- Carries two microswitches and a cable plug on the side of a valve's drive, and comes off with them before a bake.
- Datum: the housing's foot (height) and the middle of its flat side (x).
- Housing: a bay from x −6 to 21 mm, up to 53 mm high, deepest from x 5 mm on. M3 threads at x −12 mm, heights 9 and 45 mm.
- Switches: each 12.8 by 6.5 by 5.8 mm, lying against the cover's inside. Two M2 screws, 6.5 mm apart along the height, centred at x 13.55 mm and heights 11 and 42 mm.
- Each switch must slide 1 mm either way, set from outside with the cord plugged in.
- Plug: M8 by 0.5 thread, 4 mm long, 10 mm hexagon, four potted leads that mustn't chafe.
- May stand out 15 mm, plug apart. Up to 80 °C.
- 500 a year.

Setting from outside decides the face. Each switch hangs on two M2 screws in one slot, 2.4 mm wide and 8.5 mm between its end centres: the 6.5 mm pitch plus 1 mm either way. A wider slot, 5.2 mm, sinks the heads 5 mm deep and leaves a 2 mm floor to clamp on.

The plug sits between the slots, at x 13.5 mm and half height, over the deep part of the bay. Its thread runs through the outer 4.5 mm. Behind it the hole opens to a smooth 9 mm mouth with a 0.4 mm chamfer, so the leads don't lie on thread crests.

The cover is 45 by 54 mm, enough to overlap the bay and reach the two M3 screws, whose heads are sunk flush. It is 7 mm thick. At 500 a year it is milled from 6061, with round slot ends, and anodised black.

CAD program (build123d, mm):

```python
"""Indicator cover. The switches are clamped behind its slots, and are set from outside.

The origin is the middle of the cover's inside, 27 mm above the housing's foot. z points outward and y down,
so height = 27 - y, and x runs to the left as seen from outside.
"""

from build123d import *

CLEARANCE = {2: 2.4, 3: 3.4, 4: 4.5, 5: 5.5}
STROKE = 45
ROD_FOOT = 0.5
BUSH_H = 7
STRIKER_D = 3.5
GUIDE_PIN_AT = ROD_FOOT + BUSH_H / 2
LID_W, LID_L, LID_T, LID_R = 45, 54, 7, 1
LID_AT = LID_L / 2
LID_SCREWS, LID_HEAD_D, LID_HEAD_H = [(-12, -18), (-12, 18)], 6, 3
PLUG_X = 13.5
PLUG_D = 8
THROAT_D, THROAT_H, THROAT_EDGE = 9, 2.5, 0.4  # a smooth mouth behind the plug keeps its leads off the thread
SWITCH_PITCH = 6.5
SETTING = 1
SET_HEAD_W = 5.2
SET_HEAD_H = 5
HINGE = (-5, 6.3)
LEVER_L = 12
LEVER_T = 0.3
FOOT_AT = 7
FOOT_ANGLE = 75
STRIKE = Vector(HINGE) + Vector(LEVER_L, 0) + Vector(FOOT_AT, (LEVER_T + STRIKER_D) / 2).rotate(Axis.Z, FOOT_ANGLE)
SWITCH_X, SWITCH_ATS = STRIKE.Y, (GUIDE_PIN_AT + STRIKE.X, GUIDE_PIN_AT + STROKE - STRIKE.X)
CUT = Mode.SUBTRACT


def setting_slots(width):
    with BuildSketch() as s, Locations(*[(SWITCH_X, LID_AT - z) for z in SWITCH_ATS]):
        SlotCenterToCenter(SWITCH_PITCH + 2 * SETTING, width, rotation=90)
    return s.sketch


with BuildPart() as p:
    with BuildSketch():
        RectangleRounded(LID_W, LID_L, LID_R)
    extrude(amount=LID_T)
    extrude(setting_slots(CLEARANCE[2]), LID_T, mode=CUT)
    extrude(Pos(0, 0, LID_T) * setting_slots(SET_HEAD_W), -SET_HEAD_H, mode=CUT)
    with Locations((PLUG_X, 0)):
        Hole(PLUG_D / 2)
        with Locations(Rot(180, 0, 0)):
            CounterSinkHole(THROAT_D / 2, THROAT_D / 2 + THROAT_EDGE, THROAT_H, counter_sink_angle=90)
    with Locations((0, 0, LID_T)), Locations(*LID_SCREWS):
        CounterBoreHole(CLEARANCE[3] / 2, LID_HEAD_D / 2, LID_HEAD_H)

result = p.part
```
